- Closes a small indoor robot from above and carries its sensors and a 50 N payload.
- Datum: plane of the two supporting bars' tops, midway between the wheels; x rearward, mm.
- Bars: 10 wide, y ±69.5, M3 threads at x -69, 0, 69.
- Scanner on top: axis x -20, four M3 on a 56 circle at 45 degrees; 2.4 lead, with a 13.3 x 7.8 x 4.9 plug, leaves its base at y -22.
- Camera bracket on top: M3 threads at (48.1, ±30.1) and (62.8, ±38.6). Its lead, with a 15.5 x 7.8 plug rounded to 2 at its corners, comes down near (27.5, 4).
- Aerial socket: 6.35 thread, at x 87.8, y -53, z -6.3, pointing 45 degrees up and back.
- Chassis side walls: outer faces y ±76, tops z -0.25, sloping down at 45 degrees in front of x -80.5 and behind x 78.5.
- Chassis front wall: face x -98.25, top z -19.5. Sensors look out in front below z -43.
- Rear panel: face x 89, top z -14; air must enter above it.
- Tyres: 86 across, axes x ±52.5, z -60.5, from y 79.5 outward.
- 300 a year.

The aerial's angle, the front wall and the air inlet all ask for a deck with sloping ends. Three parallel bends in one 1.5 mm sheet of 5052-H32 give the deck, a 45-degree nose with an upright lip, and a 45-degree tail.

The lip overlaps the front wall with a 0.75 mm seam and ends at z -38.5, above the sensors' view. That seam is measured in bare metal. Powder coat, 0.1 mm on each of the two faces, leaves 0.55 mm. A 0.25 mm seam would keep only 0.05 mm, which is less than the bends can hold, and the lip might scrape or jam on the wall. The cuts at the lip's corners start at z -19, which keeps their rounding out of the bend above them. The tail leaves a slot about 3 mm wide, measured square to its slope, over the rear panel for air, and gives the aerial its seat.

50 N in the middle, over 129 mm between the bars and a strip 100 mm wide, makes 43 MPa. That is low for this alloy.

The deck spreads to 192 mm over the tyres, 17.5 mm above them, and narrows to 152 mm at the waist. The sheet's corners are rounded to 1.5 mm for the hand. A 12 x 20 mm slot passes the camera's plug with a grommet in place, which leaves 9.6 x 17.6 mm. The aerial's hole is cut at 6.7 mm, because the powder coat narrows it.

The part in build123d (millimetres):

```python
"""Cover. Deck with wings, sloping nose, lip and tail. Origin: on the deck's upper face, midway between the wheels, 1.5 above the brief's datum. DECK_Z, LIP_Z and LIP_TAPER_Z are heights above the ground."""

import math
from build123d import *

SHEET = 1.5
BEND_R = 1.5
BEND_OUT = BEND_R + SHEET
M3_CLEAR = 3.4
TUB_W = 152
WALL_Y = TUB_W / 2 - SHEET  # inner face of a side wall
DECK_Z, NOSE_X = 105, -100.5  # the lip clears the front wall by 0.75, 0.55 once coated
DECK_W, DECK_FRONT, DECK_REAR = 192, -82, 80
WAIST_L = 50
WING = (DECK_W - TUB_W) / 2
LIP_Z, LIP_W, LIP_TAPER_Z = 65, 158, 84.5
TAIL = 15.5  # run and drop of the 45 degree tail
CORNER_R = 1.5  # the outline's corners are eased for the hand
COVER_SCREW_X = (-69, 0, 69)
RAIL_W = 10
RAIL_Y = WALL_Y - RAIL_W / 2
GROMMET_AT, GROMMET_HOLE = (27.5, 4), (12, 20)  # passes a USB-A plug
LIDAR_X = -20
LIDAR_PCD, LIDAR_LEAD_Y, LIDAR_LEAD_HOLE = 56, -22, (14, 8)
LEG_ANGLE = 30  # between the x axis and each side's line of bracket threads
FOOT_NUT_IN = 8
FOOT_NUT_R = (74, 91)
ANTENNA_Y, ANTENNA_HOLE = -53, 6.7  # RP-SMA bulkhead socket, 1/4-36: 6.5 once coated


def facing(point, z_dir, x_dir=None):
    """A place at point, with its z axis along z_dir."""
    return Plane(point, x_dir or ((0, 1, 0) if z_dir[0] else (1, 0, 0)), z_dir).location


def polar(radius, angle):
    return radius * math.cos(math.radians(angle)), radius * math.sin(math.radians(angle))


def folded(plane, points, side):
    """The section of sheet whose outer face is folded through points."""
    with BuildSketch(plane) as section:
        with BuildLine():
            FilletPolyline(*points, radius=BEND_OUT)
            offset(amount=SHEET, side=side)
        make_face()
    return section.sketch


LIDAR_SCREWS = [polar(LIDAR_PCD / 2, 45 + 90 * k) for k in range(4)]
FOOT_NUTS = [(x, side * y) for side in (-1, 1) for x, y, _ in (Vector(*polar(r, LEG_ANGLE)) + Vector(*polar(FOOT_NUT_IN, LEG_ANGLE - 90)) for r in FOOT_NUT_R)]
TAIL_SOCKET = facing((DECK_REAR + TAIL / 2, ANTENNA_Y, -TAIL / 2), (1, 0, 1), (-1, 0, 1))

with BuildPart() as cover:
    line = [(NOSE_X, LIP_Z - DECK_Z), (NOSE_X, NOSE_X - DECK_FRONT), (DECK_FRONT, 0), (DECK_REAR, 0), (DECK_REAR + TAIL, -TAIL)]
    extrude(folded(Plane.XZ, line, Side.RIGHT), amount=DECK_W / 2, both=True)
    with BuildSketch():
        Polygon((-WAIST_L / 2, TUB_W / 2), (WAIST_L / 2, TUB_W / 2), (WAIST_L / 2 + WING, DECK_W / 2), (-WAIST_L / 2 - WING, DECK_W / 2), align=None)
        mirror(about=Plane.XZ)
        with Locations([(x, side * RAIL_Y) for x in COVER_SCREW_X for side in (-1, 1)] + [(LIDAR_X + x, y) for x, y in LIDAR_SCREWS + FOOT_NUTS]):
            Circle(M3_CLEAR / 2)
        with Locations((LIDAR_X, LIDAR_LEAD_Y)):
            SlotOverall(*LIDAR_LEAD_HOLE)
        with Locations(GROMMET_AT):
            SlotOverall(GROMMET_HOLE[1], GROMMET_HOLE[0], rotation=90)
    extrude(amount=-SHEET, mode=Mode.SUBTRACT)
    with BuildSketch(Plane.YZ.offset(NOSE_X)):  # the lip's cut corners
        Polygon((LIP_W / 2, LIP_Z - DECK_Z), (DECK_W / 2, LIP_Z - DECK_Z), (DECK_W / 2, LIP_TAPER_Z - DECK_Z), align=None)
        mirror(about=Plane.YZ)
    extrude(amount=SHEET, mode=Mode.SUBTRACT)
    fillet(cover.edges().filter_by(GeomType.LINE).filter_by(lambda e: abs(e.length - SHEET) < 0.01), CORNER_R)
    with Locations(TAIL_SOCKET):
        Hole(ANTENNA_HOLE / 2, depth=2 * SHEET)

result = cover.part
```
